We need 200,000 centre contacts a year for a 50 ohm BNC plug, good for 500 matings. The standard asks for 1.32–1.37 mm diameter with the tip 0.35–1.02 behind the contact plane, from which all depths here run; the jack's socket reaches 5.23.

A technician crimps the contact to a 0.5 mm conductor, bared for 3.8 mm, with a 1.07 mm hexagon die. He then pushes it into a PTFE insulator from behind, where it must lock without tools. That insulator has a 2.8 pocket from 12.2 to 10.9, a 2.3 passage to 7.9, a 2.1 land to 6.4 and a 2.5 pocket to 5.5. Round the insulator the outer conductor's bore is 7.05. The push comes through a slit tube, 2.6 outside and 1.6 bore, whose 1.3 slit must pass over the crimp end; it reaches from 11.4 to 14.9.

C260 brass is ductile enough for the crimp. The pin is turned and drilled from rod, then gets 0.8 µm of gold over 2 µm of nickel for the 500 matings.

The tip sits 0.8 behind the plane, with a tapered point and 1.35 diameter. A 2.14 shank gives 49.6 ohm in PTFE inside 7.05, and is a light press in the 2.1 land. Ahead of it a barb rises from 1.9 to 2.25 over 0.7 mm. It stretches the land as it passes and catches in the front pocket, its square face 0.1 clear of the pocket's end. A 2.7 collar stops on the rear pocket's floor and takes the push.

The crimp barrel is 1.25 across and 2.5 long, so it passes the 1.3 slit. With its 0.6 hole and the conductor it holds 1.14 mm² of metal, more than the die's 0.99, so it closes solid. The hole is 4.0 deep with a 0.8 mouth, and a cross hole 3.5 from the end shows the wire.

The model, in CadQuery:

```python
"""Centre pin, along Z with its tip at z = 0 and its rear toward -Z; the contact plane is at z = +0.8."""

import math
import cadquery as cq

RECESS_FLOOR = 5.5
PIN_D, SHANK_D = 1.35, 2.14
TIP_BACK = 0.8  # the pin's tip behind the plane, 0.35 to 1.02 by the standard
SEAT_FLOOR = 12.2
PLAY = 0.1  # behind the barb, so that it goes fully home
FRONT_POCKET_L = 0.9
REAR_POCKET_L = 1.3
POINT_D, POINT_L = 0.5, 0.8
PIN_BARB_D, PIN_NOSE_D, PIN_BARB_L = 2.25, 1.9, 0.7
PIN_COLLAR_D, PIN_COLLAR_L = 2.7, 0.5
CRIMP_D, CRIMP_L = 1.25, 2.5  # crimp barrel: with the conductor it fills a 1.07 hexagon die
WIRE_HOLE, WIRE_MOUTH, WIRE_DEEP = 0.6, 0.8, 4.0  # for the 0.5 conductor
SIGHT_AT = 3.5  # cross hole that shows the conductor, from the pin's rear
PIN_CATCH = RECESS_FLOOR + FRONT_POCKET_L - PLAY - TIP_BACK
PIN_COLLAR_AT = SEAT_FLOOR - REAR_POCKET_L - TIP_BACK
CRIMP_AT = PIN_COLLAR_AT + PIN_COLLAR_L
PIN_L = CRIMP_AT + CRIMP_L
DRILL_POINT = 118
PIN_FRONT = [
    (POINT_D, 0), (PIN_D, POINT_L), (PIN_D, PIN_CATCH - PIN_BARB_L), (PIN_NOSE_D, PIN_CATCH - PIN_BARB_L), (PIN_BARB_D, PIN_CATCH)]
PIN_REAR = [(SHANK_D, PIN_CATCH), (SHANK_D, PIN_COLLAR_AT), (PIN_COLLAR_D, PIN_COLLAR_AT)]
PIN_BARREL = [(PIN_COLLAR_D, CRIMP_AT), (CRIMP_D, CRIMP_AT), (CRIMP_D, PIN_L)]


def points(outline):
    return [(d / 2, -depth) for d, depth in outline]


def drill_tip(d):
    return d / 2 / math.tan(math.radians(DRILL_POINT / 2))


def turned(outline):
    """The solid of revolution of a closed outline that starts and ends on the axis."""
    return cq.Workplane("XZ").polyline(points(outline)).close().revolve(360, (0, 0, 0), (0, 1, 0))


pin = turned([(0, 0), *PIN_FRONT, *PIN_REAR, *PIN_BARREL, (0, PIN_L)])

# wire hole from the rear, with its drill point and a 90 degree countersunk mouth
wire_hole = turned([
    (0, PIN_L - WIRE_DEEP - drill_tip(WIRE_HOLE)),
    (WIRE_HOLE, PIN_L - WIRE_DEEP),
    (WIRE_HOLE, PIN_L - (WIRE_MOUTH - WIRE_HOLE) / 2),
    (WIRE_MOUTH, PIN_L),
    (0, PIN_L),
])

sight_hole = (
    cq.Workplane("YZ")
    .center(0, SIGHT_AT - PIN_L)
    .circle(WIRE_HOLE / 2)
    .extrude(PIN_COLLAR_D, both=True)
)

result = pin.cut(wire_hole).cut(sight_hole)
```
